- Two of these hold a mower's battery, one under it and one on top, so that it neither rattles nor takes hard knocks.
- Battery: 76 × 130 × 68 mm, vertical corners of radius 6, 1.5 kg, in a plastic sleeve.
- Below: a flat plastic floor. A low frame round the battery leaves 0.3 mm a side, and its foot has a 1.2 mm inside radius.
- Above: the flat ceiling of a screwed cover.
- With the cover closed, 2.8 mm is left under the battery and 2.8 mm over it.
- The mower shakes as it drives, and is turned over to change the blade.
- Dry space inside a sealed body, warm in summer.
- 6,000 a year.

The pad has to fill 2.8 mm and still push when the battery sits a little high or low. Foam 4 mm thick is squeezed by 1.2, or 30%, and takes up the tolerances of battery, floor and cover.

It covers nearly the whole face: 74.4 × 128.4 mm, or about 9,550 mm². The battery's 14.7 N is then only 1.5 kPa, so a soft grade carries it. A stiff one would be wrong, because each kPa of foam pressure pushes the cover up with nearly 10 N.

The outline is 0.8 inside the battery's. That leaves 1.1 to the frame, so the pad lies flat and hardly touches the radius at the frame's foot.

The shape is a plain rectangle with round corners, the same for top and bottom, cut from sheet on a steel-rule die. It needs no adhesive, since the closed cover holds it.

The model, in OpenSCAD:

```openscad
// Battery pad.

$fn = 96;

battery_x = -72;
battery_size = [76, 130, 68];
battery_r = 6;
pad_t = 4;
inset = 0.8;

// A rectangle with round corners, centred on the origin.
module rounded_rect(size, r) {
    offset(r = r)
        square([size[0] - 2 * r, size[1] - 2 * r], center = true);
}

translate([battery_x, 0, 0])
    linear_extrude(height = pad_t)
        rounded_rect([battery_size[0] - 2 * inset, battery_size[1] - 2 * inset], battery_r - inset);
```
